- Rear cover of a self-driving carpet cleaner. In mm: x from the centreline, y rearward from the front, z up from the floor.
- Meets side panels at y 764, 496 wide, and the hood at z 886, each with a small gap. Lower edge near z 270; rear face at y 928.
- Screwed to chassis walls at x ±238: y 791, z 609 and 287. The openings there are 22 x 15; cups bonded behind them take the screws.
- Two 30 mm drain hoses hang at x ±158, y 908, from z 765 down to 360, where they turn inward. They must lie within the outline.
- A camera near z 825 looks rearward and down through a slot that is 90 x 12 seen from straight behind, and 90 x 22 along the slope it is cut in.
- Charging contacts: 6 mm sleeves at x ±30, z 648 and 611.
- Water port: x −27 to 72, z 324 to 363.
- Hood hinge knuckles at x ±104, 44 long; light-strip leads at x ±226, z 464. A camera pod is screwed on each side from inside.
- 300 a year, with little tooling money.

A cover this size with deep recesses suits vacuum forming: one cheap tool, and ABS sheet that ends up about 3 mm thick on the open faces. The shell is 164 mm deep and 496 wide, a moderate draw.

Forming sets the shape. The sides taper 3° toward the rear so the shell leaves its raised tool, and the rear corners have a 62 mm radius so the sheet draws smoothly over them.

Each drain hose gets an upright channel, 42 mm deep with 5° walls. The hose then lies 5 mm inside the rear face and 7 mm off the channel's floor. A window at the foot lets it turn in.

The sheet thins most in these channels, though the program draws 3 mm there too. Across each one, about 73 mm of sheet has to line 136 mm, so 3 mm on the rear face leaves about 1.6 mm on average, and less at the edges of the floor. The former must push the sheet in with a plug, so that at least 1 mm is left there. The tool shapes the inside, so the thinner wall takes no room from the hose.

The camera looks out of a recess whose sloping ceiling holds the slot. From there the recess runs out below as a ramp, so it doesn't block the view down.

The larger openings are cut on the router afterwards: slot, water port, hose windows, screw recesses and hinge notches. The holes for sleeves, leads and pod screws are drilled in a jig.

The part in build123d (millimetres):

```python
"""Rear shell."""

import math
from functools import cache
from build123d import *

LEFT = (1, 0, 0)
BACK = (0, 1, 0)
AHEAD = (0, -1, 0)
UP = (0, 0, 1)
SIDES = (1, -1)
CUT, KEEP, FLIP = Mode.SUBTRACT, Mode.INTERSECT, Rot(180, 0, 0)
CLEAR = {3: 3.4, 4: 4.5, 5: 5.5, 6: 6.6, 8: 9}  # clearance holes for screws
HALF, FRONT, REAR = 248, 2, 928
CROWN_R, FRONT_R, REAR_R = 1800, 85, 62
FRONT_SEAM, REAR_SEAM, GAP = 100, 764, 1
FRONT_TAPER, REAR_TAPER = 4, 3
WALL = 3
LEAD_HOLE = (5, 8)
HOOD_LINE = [(-40, 790), (545, 886, 1700), (960, 886)]  # y, z, radius of the hood's lower edge
HOOD_GAP = 1.5
REAR_HEM = 268
TOP = 1040
HOOD_AXIS = (930.5, 885)
HINGE_X = 104
HINGE_L = 44
HINGE_R = 5
SCOOP_W, SCOOP_DEEP, SCOOP_DROP, SCOOP_DRAFT, SCOOP_R, BLEND = 126, 34, 22, 18, 8, 3
REAR_SCOOP = (836, 706)
SCOOP_WINDOW = (90, 12)
REAR_STRIP = (226, 449, 754)
CHANNEL_X, CHANNEL_W, CHANNEL_DEEP, CHANNEL_TOP, CHANNEL_MOUTH = 158, 62, 42, 798, (337, 385)
PORT_X = (-27, 72)
PORT_Z = (324, 363)
CONTACT_Z = (648, 611)
CONTACT_PITCH = 60
SLEEVE_HOLE = 6.2
POD_AT = (786, 843)
POD_LEAN = 34
POD_SCREWS = ((22, 24), (92, 24))
POD_LEAD = (57, 16)
REAR_SCREWS = [(791, 609), (791, 287)]
RECESS = (22, 15, 6)


def tan(degrees):
    return math.tan(math.radians(degrees))


def toward(degrees, length=1.0):
    return length * math.cos(math.radians(degrees)), length * math.sin(math.radians(degrees))


def seat(at, out, x=None):
    """The place of a part whose z axis points out of the face that it sits on."""
    return Location(Plane(at, x_dir=x, z_dir=out))


def block(x, y, z, mode=Mode.ADD):
    with Locations((sum(x) / 2, sum(y) / 2, sum(z) / 2)):
        Box(abs(x[1] - x[0]), abs(y[1] - y[0]), abs(z[1] - z[0]), mode=mode)


def rods(starts, way, d, length, mode=Mode.ADD):
    with Locations(*[seat(at, way) for at in starts]):
        Cylinder(d / 2, length, align=(Align.CENTER, Align.CENTER, Align.MIN), mode=mode)


def holes(starts, way, d, depth):
    rods(starts, way, d, depth, CUT)


def outline(plane, corners):
    """A sketch through corners (u, v) or (u, v, radius)."""
    if sum(a[0] * b[1] - a[1] * b[0] for a, b in zip(corners, corners[1:] + corners[:1])) < 0:
        corners = corners[::-1]
    with BuildSketch(plane) as sketch:
        Polygon(*[c[:2] for c in corners], align=None)
        for u, v, r in [c for c in corners if len(c) > 2]:
            fillet(sketch.vertices().sort_by_distance((u, v, 0))[0], r)
    return sketch.sketch


def window(plane, u, v, r):
    """A sketch of a rectangle from u[0] to u[1] and v[0] to v[1], with round corners."""
    with BuildSketch(plane) as sketch:
        with Locations((sum(u) / 2, sum(v) / 2)):
            if 2 * r < min(abs(u[1] - u[0]), abs(v[1] - v[0])):
                RectangleRounded(abs(u[1] - u[0]), abs(v[1] - v[0]), r)
            else:
                wide, high = abs(u[1] - u[0]), abs(v[1] - v[0])
                SlotOverall(max(wide, high), min(wide, high), rotation=90 * (high > wide))
    return sketch.sketch


def about(middle, size):
    return middle - size / 2, middle + size / 2


def facing(y):
    """The plane at y, with x and z as its axes; it looks ahead."""
    return Plane.XZ.offset(-y)


def level(z):
    return Plane.XY.offset(z)


def both_sides(half):
    """Corners on the left, and their mirror images in the opposite order."""
    return half + [(-c[0], *c[1:]) for c in half[::-1]]


def drills(places, d, depth, start=0):
    """Holes under seats, as screws go in."""
    with Locations(*[place * Pos(0, 0, -start) * FLIP for place in places]):
        Cylinder(d / 2, depth, align=(Align.CENTER, Align.CENTER, Align.MIN), mode=CUT)


@cache
def plan(out=0):
    """The body in plan: a crowned front, straight sides, and ends that taper to leave their tools."""
    front, rear = HALF - (FRONT_SEAM + 20) * tan(FRONT_TAPER), HALF - (REAR - REAR_SEAM) * tan(REAR_TAPER)
    half = [(front, -20), (HALF, FRONT_SEAM), (HALF, REAR_SEAM), (rear, REAR, REAR_R)]
    with BuildSketch() as sketch:
        add(outline(Plane.XY, both_sides(half)))
        with Locations((0, FRONT + CROWN_R)):
            Circle(CROWN_R, mode=KEEP)
        fillet([v for v in sketch.vertices() if v.Y < FRONT_SEAM / 2 and abs(v.X) > HALF / 2], FRONT_R)
        if out:
            offset(amount=out, kind=Kind.INTERSECTION)
    return sketch.sketch


def on_body(x, z, end):
    """The place on the front (AHEAD) or rear (BACK) face at x and z, looking out."""
    edge = min(plan().edges(), key=lambda e: e.distance_to(Edge.make_line((x, 465, 0), (x, 465 + 600 * end[1], 0))))
    point = edge.closest_points(Edge.make_line((x, 465, 0), (x, 465 + 600 * end[1], 0)))[0]
    out = edge.tangent_at(point).cross(Vector(UP))
    return seat((point.X, point.Y, z), out * math.copysign(1, out.dot(Vector(end))), UP)


def blend(part, cutter, radius):
    """Rounds the rim that a recess leaves in a wall."""
    fillet([e for e in part.edges(Select.NEW) if cutter.distance_to(e @ 0.5) < 0.01], radius)


def hinge_windows():
    return [window(facing(REAR + 10), about(s * HINGE_X, HINGE_L + 6), about(HOOD_AXIS[1], 2 * HINGE_R + 2), 3) for s in SIDES]


def hinge_notches():
    for sketch in hinge_windows():
        extrude(sketch, 20, mode=CUT)


def scoop(top, foot, wall):
    """A camera recess in a face at y = 0 that looks ahead: a ceiling that holds the camera, and a ramp that runs out below."""
    knee = (SCOOP_DEEP, top - SCOOP_DROP)
    with BuildPart() as body:
        extrude(outline(Plane.YZ, [(-SCOOP_DEEP / 2, top + SCOOP_DROP / 2), knee, (-SCOOP_DEEP / 2, foot - (knee[1] - foot) / 2)]), SCOOP_W, both=True)
        wide, narrow = SCOOP_W / 2 + SCOOP_DEEP * tan(SCOOP_DRAFT), SCOOP_W / 2 - 2 * SCOOP_DEEP * tan(SCOOP_DRAFT)
        extrude(outline(Plane.XY, [(-wide, -SCOOP_DEEP), (wide, -SCOOP_DEEP), (narrow, 2 * SCOOP_DEEP), (-narrow, 2 * SCOOP_DEEP)]), TOP, mode=KEEP)
        fillet([e for e in body.edges() if e.center().Y > 0], SCOOP_R)
        if wall:
            offset(amount=wall)
    return body.part


def channel(x, wall):
    """A drain hose's channel in the rear face."""
    with BuildPart() as body:
        wide = CHANNEL_W + 2 * wall + 20 * tan(5)
        extrude(window(facing(REAR + 10), about(x, wide), (CHANNEL_MOUTH[0] + 8 - wall, CHANNEL_TOP + wall), wide / 2 - 8), CHANNEL_DEEP + 10 + wall, taper=5)
        fillet(body.edges().group_by(Axis.Y)[0], 14 + wall)
    return body.part


@cache
def rear_body(wall=0):
    with BuildPart() as body:
        extrude(level(REAR_HEM - 20) * plan(-wall), 660)
        split(bisect_by=facing(REAR_SEAM), keep=Keep.BOTTOM)
        for recess in [scoop(*REAR_SCOOP, wall).moved(Pos(0, REAR) * Rot(0, 0, 180)), *[channel(s * CHANNEL_X, wall) for s in SIDES]]:
            add(recess, mode=CUT)
            blend(body, recess, BLEND + WALL - wall)
    return body.part


def scoop_window_z(scoop_z):
    return scoop_z[0] - SCOOP_DROP * 0.48


def strip_lead(strip, s):
    return s * strip[0], strip[1] + 15


def recess_window(y, z):
    return window(Plane.YZ, about(y, RECESS[0]), about(z, RECESS[1]), RECESS[2])


def recesses(places):
    for y, z in places:
        extrude(recess_window(y, z), 2 * HALF, both=True, mode=CUT)


def pod_frame(s):
    """x runs down the pod, y to its back and z out of the side wall (into it on the right)."""
    down = toward(POD_LEAN - 90)
    return Plane((s * HALF, *POD_AT), x_dir=(0, *down), z_dir=LEFT)


def pod_point(s, along, back, out=0):
    return pod_frame(s).from_local_coords((along, back, s * out))


def pod_fixings(s):
    """The places of a pod's screws on the inside of the rear shell, which tapers."""
    out = Vector(s * toward(REAR_TAPER)[0], toward(REAR_TAPER)[1], 0)
    spots = [pod_point(s, *at) for at in POD_SCREWS]
    return [seat(spot - Vector(s * (spot.Y - REAR_SEAM) * tan(REAR_TAPER), 0, 0) - out * WALL, -out) for spot in spots]


def rear_windows():
    """The camera's slot, the water port, and the mouths of the two channels."""
    inner = facing(REAR - 60)
    return [window(inner, about(0, SCOOP_WINDOW[0]), about(scoop_window_z(REAR_SCOOP), SCOOP_WINDOW[1]), 99), window(inner, PORT_X, PORT_Z, 8),
            *[window(inner, about(s * CHANNEL_X, CHANNEL_W + 6), CHANNEL_MOUTH, 7) for s in SIDES]]


with BuildPart() as shell:
    add(rear_body())
    add(rear_body(WALL), mode=CUT)
    block(about(0, 600), (REAR_SEAM + GAP / 2, REAR + 1), (REAR_HEM + 2, HOOD_LINE[-1][1] - HOOD_GAP), KEEP)
    hinge_notches()
    for sketch in rear_windows():
        extrude(sketch, -70, mode=CUT)
    for s in SIDES:
        drills(pod_fixings(s), CLEAR[4], WALL + 2, -1)
        holes([pod_point(s, *POD_LEAD, 5)], (-s, 0, 0), LEAD_HOLE[1], 25)
    recesses(REAR_SCREWS)
    holes([(s * CONTACT_PITCH / 2, REAR + 1, z) for s in SIDES for z in CONTACT_Z], AHEAD, SLEEVE_HOLE, 8)
    with Locations(*[on_body(*strip_lead(REAR_STRIP, s), BACK) for s in SIDES]):
        Cylinder(LEAD_HOLE[0] / 2, 12, mode=CUT)  # leads of the light strips

result = shell.part
```
